A robot arm's plastic cover is held by six screws that come up through the metal rim below it. Each screw needs an anchor inside the cover, and this part is that anchor. Datum: the screw's axis at the cover's lower edge.

- Cover: ABS, 3 mm thick. Its inner face is 13 mm from the axis at the edge and leans inward by 5.4 to 6.1° going up, depending on the place. Nothing may show outside.
- Metal rim: its flat top is level with the cover's lower edge and reaches under the whole anchor, with a Ø4.5 hole for the screw.
- Screw: M4, into a brass insert of Ø5 × 8, pressed in hot from below.
- At four of the six places a 10 mm metal deck lies inside the rim. It has a slot 14 mm wide round the screw and ends about 8 mm from the axis toward the cover.
- Pull: 150 N downward on each screw.
- One part for all six places, 2400 a year; flame-retardant.

The anchor has to reach past the deck's edge to the cover's wall without marking the outside. I bond it there. ABS V0 bonds well to an ABS cover, and 2400 a year suits a small mould.

The shape follows the slot. A Ø10 boss stands in it with 2 mm to spare on each side, and a 2.5 mm web leads outward. Beyond the deck's edge a back plate, 18 mm wide and 12 mm high, spreads the load: 150 N on 216 mm² is 0.7 MPa of shear in the bond.

The screw stands about 12 mm inside the bond, and that lever weighs more. 150 N × 12.2 mm on 18 × 12² / 6 = 432 mm³ adds 4.2 MPa of tension at the plate's top edge, and the web bends at about 25 MPa where it meets the plate. A methacrylate adhesive (15 MPa or more) and ABS (about 40 MPa) bear that for a short tug on the cover, but ABS would creep under it for years. The lasting pull of the tightened screw must go into the metal instead: the boss's foot is level with the cover's edge and stands on the rim. I bond the anchors with the cover's edge and their feet on one flat plate, so that no foot stands higher. A recess in the plate, 1 mm deep, takes the stub of the cover's gate, which stands up to 0.8 mm below the edge.

The back leans at 5.9°. Against walls of 5.4 to 6.1° the error over 12 mm is about 0.1 mm, which the adhesive fills, so one part serves all six places.

The hole for the insert is 9.5 mm deep, 1.5 mm more than the insert, and leaves room for displaced plastic. Boss, web and hole taper slightly so that the part leaves its mould.

CAD program (FreeCAD, mm):

```python
"""Cover lug. Bonded inside the cover's rim, which lies toward +x."""

import math
import FreeCAD as App
import Part
from FreeCAD import Vector

COVER_WALL = 3
LUG_INSET = 16
INSERT_D = 5
LUG = dict(w=18, h=12, boss=10, hole=9.5, web=2.5, lean=5.9, gap=0.1)


def rectangle(x, length, width, z):
    """Wire of a rectangle centred on (x, 0) at height z."""
    x0, x1, y = x - length / 2, x + length / 2, width / 2
    return Part.makePolygon([
        Vector(x0, -y, z), Vector(x1, -y, z), Vector(x1, y, z),
        Vector(x0, y, z), Vector(x0, -y, z),
    ])


back = LUG_INSET - COVER_WALL - LUG["gap"] - 0.1
lean = LUG["h"] * math.tan(math.radians(LUG["lean"]))

flange = Part.makeLoft([
    rectangle(back - 1.75, 3.5, LUG["w"], 0),
    rectangle(back - 1.65 - lean / 2, 3.3 - lean, LUG["w"] - 0.4, LUG["h"]),
], True)

taper = LUG["h"] * math.tan(math.radians(1))
web = Part.makeLoft([
    rectangle(back / 2 + 0.5, back - 4, LUG["web"], 0),
    rectangle(back / 2 + 0.5, back - 4 - 2 * taper, LUG["web"] - 2 * taper, LUG["h"]),
], True, True)

boss = Part.makeCone(LUG["boss"] / 2, LUG["boss"] / 2 - 0.2, LUG["h"])
hole = Part.makeCone(INSERT_D / 2, INSERT_D / 2 - 0.09, LUG["hole"])

result = flange.multiFuse([web, boss]).removeSplitter().cut(hole)
Part.show(result)
```
